Flame-retardant insulation between a battery module's terminals, up to 400 V, and its cast end plate. Datum: x outward from the plate's outer face, y from the middle, z from the underside; mm.

- Plate's inner face: x -4, within y ±110, z 2.5 to 105.5. Holes 4.2 through it at y 0 and ±70, z 23 and 49.
- Pegs of 3.8 pass through at y ±103.5, z 90.
- Plate windows: y 53 to 96.5 either side, up to z 99, over sills rising at 2° to z 83.5 at x 21. Below each, a pocket 25.4 wide about y ±74, down to z 68.3, out to x 18.3.
- Plate's opening for the socket: y ±22, z 74 to 103.5, out to x 16 (18.5 over y ±10), narrowing outward at 2°; open upward from x 0.5.
- Copper pads, 30 wide, z 85 to 89, to x 19.5, enter from inside; M6 bolt at x 11.5, y ±74, its tip 13 below the pad.
- Plate nuts, 10 x 20 x 6, must not turn at 9 N m.
- A socket, 38.4 wide, to x 14 (16.5 over y ±7.2), open upward; 75 N push reaches z 77.3.
- At least 5 mm surface path, pad to plate.

Any joint between wall and terminal seat would be a short cut for leakage, so I make them one moulding in glass-filled V0 PBT.

A 1.5 mm wall covers the plate's inner face and is held by six staked pegs. Two seats, 34 mm wide, lie on the sills. From a pad's end the surface path is 1.3 mm of rim and 5.0 mm down to the plate: 6.3 mm. Upright guards 2.5 mm thick line the windows' sides.

Each nut drops into a pocket with 0.1 mm play a side. The pad has 0.4 mm, so the nut stops first. At 9 N m its corners, 16 mm apart, push with about 560 N; a box round the pocket, 25 mm wide, passes that into the plate. A blind well 14 mm deep under the pad clears the bolt.

The middle forms a liner round the socket, whose floor at z 77 stops it when the plug is pushed. One slide forms both nut pockets.

The model, in CadQuery:

```python
"""Front insulator. One moulding with both terminal seats, so that no seam leads from a terminal to the casting.

Drawn with its six pegs staked. As moulded, each ends in a cone 3.7 long, 3.8 to 1.9 across, in place of the head.
"""

from math import radians, tan
import cadquery as cq

WIDTH = 225
HEIGHT = 108
CORNER = 4
REACH = 21
SHELL_WALL, CUT_R = 2.5, 1
PLAY, CASE_PLAY, LEAD_IN = 0.2, 0.5, 0.6  # between small mouldings; against the case and its end plate; at mouths
INNER_R = CORNER - SHELL_WALL
INNER_Y, ROOF = WIDTH / 2 - SHELL_WALL, HEIGHT - SHELL_WALL
SIDES = (-1, 1)
PLATE_WALL = 4
CAST_R = 1.5
CAST_DRAFT = 2  # gravity die casting, since the shop's pressure-cast alloy can't be welded
LEAN = tan(radians(CAST_DRAFT))
BROW_X = 1.5
BROW_Z = (100, 107.5)
LUG_Y = 44
HOOD_TOP = 97
LEDGE = 83.5
SLOPE_END = 15.5
SILL = LEDGE - LEAN * (REACH + PLATE_WALL)
BRIDGE_X = 0.5
BAY_Z = (23, 49, 75)
STAKE_Y = (-70, 0, 70)
FRONT_STAKES = [(y, z) for y in STAKE_Y for z in BAY_Z[:2]]
POSTS = [(side * 103.5, 90) for side in SIDES]
BAR_T = 4
BAR_R = 2
PAD_X = 11.5
PAD_Y = 74
PAD_Z = 89
PAD_W = 30
PAD_END = 19.5
NUT_W = 10
NUT_L = 20
NUT_R = 2
NUT_Z, NUT_PLAY, PAD_PLAY = 78.7, 0.1, 0.4  # the nut meets its pocket before the pad meets its bed
SEAT_W, SEAT_TOP = 34, 88.7
WELL_W, WELL_L, WELL_DEPTH = 9.5, 18, 14  # under the pad, for the tip of an M6 x 20 through a link of 3
DRAFT, SKIN, FRAME_WALL, WEB = 0.5, 1.5, 2, 1.2
PEG_D, PEG_HOLE, HEAD_D, HEAD_H = 3.8, 4, 5.6, 1  # heat-staked pegs
INSULATOR_X = -PLATE_WALL - SKIN
FIT_Y, FIT_Z = (CASE_PLAY - INNER_Y, INNER_Y - CASE_PLAY), (SHELL_WALL + CASE_PLAY, ROOF - CASE_PLAY)
GUARD_Y, GUARD_W, GUARD_TOP, GUARD_R = 17.5, 2.5, 96, 0.8  # GUARD_Y: from the middle of a pad
LINER_Y, LINER_STEP_Y, CHEEK_TOP = 21, 9, 103
LINER_FOOT = 75.5
KEY_L, KEY_FOOT, KEY_END = 25, 68.5, PAD_X + NUT_W / 2 + NUT_PLAY + SKIN  # the box round the nut keys into the plate
SOCKET_D = 11.5
SOCKET_DEPTH = 12
STEP_D = 2.5
SOCKET_X = 7
SOCKET_Z = 85.5
SOCKET_PLAY = 0.3
LINER_X = SOCKET_X + SOCKET_D / 2 + WEB + SOCKET_PLAY  # inside of the liner, in front of the socket
LINER_Z = LINER_FOOT + SKIN, SOCKET_Z + SOCKET_DEPTH + SOCKET_PLAY


def about(middle, size):
    return middle - size / 2, middle + size / 2


def block(along, u, v, r=0, draft=0):
    """The rectangle u by v, extruded along x from along[0] to along[1] and narrowing by the draft on its way."""
    outline = cq.Sketch().rect(u[1] - u[0], v[1] - v[0])
    if r:
        outline = outline.vertices().fillet(r)
    return (
        cq.Workplane("YZ", origin=(along[0], sum(u) / 2, sum(v) / 2))
        .placeSketch(outline)
        .extrude(along[1] - along[0], taper=draft)
    )


def mouth(face, depth, u, v):
    """A lead-in of 45 degrees round the opening u by v, which runs out inside the opening."""
    u, v = (about(sum(span) / 2, span[1] - span[0] + 2 * depth) for span in (u, v))
    return block((face, face + depth + PLAY), u, v, 0, 45)


def insulator_hollow():
    """Open toward the cells: the socket's room in its liner, the pads' beds, and the cores behind the nuts."""
    liner, bed = about(0, 2 * (LINER_Y - WEB)), about(PAD_Z - BAR_T / 2, BAR_T + 2 * PAD_PLAY)
    pad = about(PAD_Y, PAD_W + 2 * PAD_PLAY)
    core = block((INSULATOR_X, PAD_X - NUT_W / 2 - NUT_PLAY - FRAME_WALL), about(PAD_Y, KEY_L - 2 * FRAME_WALL),
                 (KEY_FOOT + FRAME_WALL, SILL), CUT_R, CAST_DRAFT)
    return (
        block((INSULATOR_X, PAD_END + PLAY), pad, bed, 0, DRAFT)
        .faces(">X").edges("|Z").fillet(BAR_R)
        .union(mouth(INSULATOR_X, LEAD_IN, pad, bed))
        .union(core)
        .mirror("XZ", union=True)
        .union(block((INSULATOR_X, LINER_X), liner, LINER_Z, 0, DRAFT))
        .union(block((INSULATOR_X, LINER_X + STEP_D), about(0, 2 * (LINER_STEP_Y - WEB)), LINER_Z, 0, DRAFT))
        .union(mouth(INSULATOR_X, LEAD_IN, liner, LINER_Z))
    )


def nut_pockets():
    """Open upward, each with a blind well for the bolt's tip."""
    nut = cq.Sketch().rect(NUT_W + 2 * NUT_PLAY, NUT_L + 2 * NUT_PLAY).vertices().fillet(NUT_R)
    well = cq.Sketch().rect(WELL_W, WELL_L).vertices().fillet(NUT_R)
    floor = cq.Workplane("XY", origin=(PAD_X, PAD_Y, NUT_Z))
    pocket = floor.placeSketch(nut).extrude(PAD_Z - NUT_Z, taper=-DRAFT)
    tip = floor.workplane(invert=True).placeSketch(well).extrude(NUT_Z - (PAD_Z - BAR_T - WELL_DEPTH), taper=DRAFT)
    return pocket.union(tip).mirror("XZ", union=True)


def insulator_wall():
    holes = cq.Workplane("YZ", origin=(INSULATOR_X, 0, 0)).pushPoints(POSTS).circle(PEG_HOLE / 2).extrude(SKIN)
    pegs = cq.Workplane("YZ", origin=(-PLATE_WALL, 0, 0)).pushPoints(FRONT_STAKES).circle(PEG_D / 2).extrude(PLATE_WALL)
    heads = cq.Workplane("YZ").pushPoints(FRONT_STAKES).circle(HEAD_D / 2).extrude(HEAD_H)
    return block((INSULATOR_X, -PLATE_WALL), FIT_Y, FIT_Z, INNER_R).cut(holes).union(pegs).union(heads)


nose, foot = LINER_X + WEB, SILL - SKIN

# the liner's cheeks slope down outward beside the socket
brow = (
    cq.Workplane("XZ")
    .polyline([(BROW_X, BROW_Z[1]), (SLOPE_END, HOOD_TOP - 1), (REACH, HOOD_TOP - 1), (REACH, BROW_Z[1])])
    .close()
    .extrude(LUG_Y, both=True)
)
cheeks = (
    block((-PLATE_WALL, nose), (LINER_Y - WEB, LINER_Y), (HOOD_TOP - 1, CHEEK_TOP), 0, DRAFT)
    .mirror("XZ", union=True)
    .cut(brow)
)

# the seats lie on the drafted sills
below_sill = (
    cq.Workplane("XZ")
    .polyline([(-PLATE_WALL, SILL), (REACH, LEDGE), (REACH, foot - SKIN), (-PLATE_WALL, foot - SKIN)])
    .close()
    .extrude(INNER_Y, both=True)
)
# a seat, and the guards that line its window; the one toward the middle runs out to the seat's end
seats = (
    block((-PLATE_WALL, REACH), about(PAD_Y, SEAT_W), (foot, SEAT_TOP), 0, DRAFT)
    .union(block((-PLATE_WALL, REACH), about(PAD_Y - GUARD_Y, GUARD_W), (foot, GUARD_TOP), GUARD_R, DRAFT))
    .union(block((-PLATE_WALL, 0), about(PAD_Y + GUARD_Y, GUARD_W), (foot, GUARD_TOP), GUARD_R, DRAFT))
    .union(block((-PLATE_WALL, 0), about(PAD_Y, 2 * GUARD_Y), (GUARD_TOP - SKIN, GUARD_TOP), 0, DRAFT))
    .cut(below_sill)
    .union(block((-PLATE_WALL, KEY_END), about(PAD_Y, KEY_L), (KEY_FOOT, SEAT_TOP - SKIN), CAST_R, CAST_DRAFT))
    .mirror("XZ", union=True)
)

insulator = (
    insulator_wall()
    .union(cheeks)
    .union(seats)
    .union(block((-PLATE_WALL, nose), (-LINER_Y, LINER_Y), (LINER_FOOT, HOOD_TOP), 0, DRAFT))
    .union(block((-PLATE_WALL, nose + STEP_D), (-LINER_STEP_Y, LINER_STEP_Y), (LINER_FOOT, HOOD_TOP), 0, DRAFT))
    # roof over the tails of the socket's pins
    .union(block((-PLATE_WALL, BRIDGE_X), about(0, 2 * LINER_Y - WEB), (HOOD_TOP, LINER_Z[1] + SKIN), 0, DRAFT))
    .cut(insulator_hollow())
    .cut(nut_pockets())
)

result = insulator
```
